Design the cutting deck's shell for a slope mower; 400 a year. Datum: spindle axis and the deck's top face, x rearward, y to the right.

- Knives sweep a 685 mm circle; their bolt heads reach down to z -105.5.
- Chassis plates stand at y ±370.
- Spindle housing from below: 142 mm pilot, four M10 on a 162 mm circle, on the axes.
- Engine posts on top: M10 at 45 degrees on a 254 mm circle, and one at radius 340, 130 degrees from +x.
- Exhaust pipe, 28 mm, passes at (-222, -190); its baffle has M6 screws 48 mm to either side, in y.
- Stone curtains at both ends: five M6 screws each, 168 mm apart, at z -22.
- Lift lugs stand at x -178 and 304, y ±303.

It carries about 110 kg with the engine. Tall grass must enter at the front. Ribs will stiffen it from below.

One sheet of 4 mm S235, laser-cut and folded down on all four sides, gives the whole shell, with seams only at the corners. All holes are cut in the flat, so engine, spindle and exhaust keep their places to each other.

Outside it is 732 mm wide, which leaves 4 mm to each chassis plate and 19.5 mm between knives and skirt. It is 908 mm long. The side skirts reach z -107, just below the knife bolts' heads. The end lips stop at z -67, so that grass can enter under them, and the curtains close that opening. The lips end 0.5 mm short of the skirts at each corner, so that the folds don't clash.

The pilot hole is 142.4 mm. The post holes are only 10.5 mm, to hold the engine close to the spindle's axis. The exhaust has 3 mm of air all round. The skirts' lower corners are rounded by 50 mm, to ride over humps.

CAD program (CadQuery, mm):

```python
"""Deck."""

from math import cos, radians, sin
import cadquery as cq

SIDES = (-1, 1)  # left, right
CLEAR = {4: 4.5, 5: 5.5, 6: 6.6, 8: 9, 10: 11, 12: 13}  # clearance holes, by thread
DECK_X, DECK_Y, DECK_TOP, DECK_T, SKIRT_Z, LIP_Z = (-468, 440), 366, 227, 4, 120, 160
CHAIN_Z = 189
CHAIN_PITCH = 24
CHAIN_SCREW_Z = 16
CHAIN_SCREWS = [k * 7 * CHAIN_PITCH for k in range(-2, 3)]
CRANK_X = -10
HOUSING_D = 142
HOUSING_PCD = 162
POST_HOLE = 10.5
ENGINE_PCD = 254
OUTER_POST = 340
TAIL_PIPE, TAIL_PIPE_D, BAFFLE_SCREWS = (-222, -190), 28, 48  # from the crank
ALTERNATOR_ANGLE = 130


def polar(r, angle, about=(0, 0)):
    return about[0] + r * cos(radians(angle)), about[1] + r * sin(radians(angle))


ENGINE_FEET = [polar(ENGINE_PCD / 2, 45 + 90 * k) for k in range(4)]
ENGINE_POSTS = ENGINE_FEET + [polar(OUTER_POST, ALTERNATOR_ANGLE)]  # one under each foot, and one beyond the alternator
HOUSING_BOLTS = [polar(HOUSING_PCD / 2, 90 * k) for k in range(4)]
BAFFLE_HOLES = [(TAIL_PIPE[0], TAIL_PIPE[1] + s * BAFFLE_SCREWS) for s in SIDES]


def bent_sheet(plane, a, b, t):
    """The section of a sheet with its top at z = 0, bent downward beyond a and b with a radius of t."""
    r = 2 * t
    return (
        plane.moveTo(a - r, -r)
        .threePointArc(polar(r, 135, (a, -r)), (a, 0))
        .lineTo(b, 0)
        .threePointArc(polar(r, 45, (b, -r)), (b + r, -r))
        .lineTo(b + t, -r)
        .threePointArc(polar(t, 45, (b, -r)), (b, -t))
        .lineTo(a, -t)
        .threePointArc(polar(t, 135, (a, -r)), (a - t, -r))
        .close()
    )


def make_deck():
    """Round the spindle, with its top at z = 0."""
    t, edge = DECK_T, 2 * DECK_T
    x0, x1, y = DECK_X[0] - CRANK_X + edge, DECK_X[1] - CRANK_X - edge, DECK_Y - edge
    skirt, lip = DECK_TOP - SKIRT_Z - edge, DECK_TOP - LIP_Z - edge

    deck = bent_sheet(cq.Workplane("YZ", origin=(x0, 0, 0)), -y, y, t).extrude(x1 - x0)
    deck = deck.union(bent_sheet(cq.Workplane("XZ"), x0, x1, t).extrude(y, both=True))

    skirt_plate = cq.Workplane("XY").box(x1 - x0 + 2 * edge, t, skirt).edges("|Y and <Z").fillet(50)
    for s in SIDES:
        deck = deck.union(skirt_plate.translate(((x0 + x1) / 2, s * (y + edge - t / 2), -edge - skirt / 2)))

    lip_plate = cq.Workplane("XY").box(t, 2 * (y + t - 0.5), lip)
    for x in (x0 - edge + t / 2, x1 + edge - t / 2):
        deck = deck.union(lip_plate.translate((x, 0, -edge - lip / 2)))

    deck_holes = (
        cq.Workplane("XY")
        .circle((HOUSING_D + 0.4) / 2).extrude(-t)
        .pushPoints(HOUSING_BOLTS).circle(CLEAR[10] / 2).extrude(-t)
        .pushPoints(ENGINE_POSTS).circle(POST_HOLE / 2).extrude(-t)
        .pushPoints([TAIL_PIPE]).circle((TAIL_PIPE_D + 6) / 2).extrude(-t)
        .pushPoints(BAFFLE_HOLES).circle(CLEAR[6] / 2).extrude(-t)
    )
    chain_holes = (
        cq.Workplane("YZ", origin=(0, 0, CHAIN_Z + CHAIN_SCREW_Z - DECK_TOP))
        .pushPoints([(s, 0) for s in CHAIN_SCREWS])
        .circle(CLEAR[6] / 2)
        .extrude(500, both=True)
    )
    return deck.cut(deck_holes).cut(chain_holes)


result = make_deck()
```
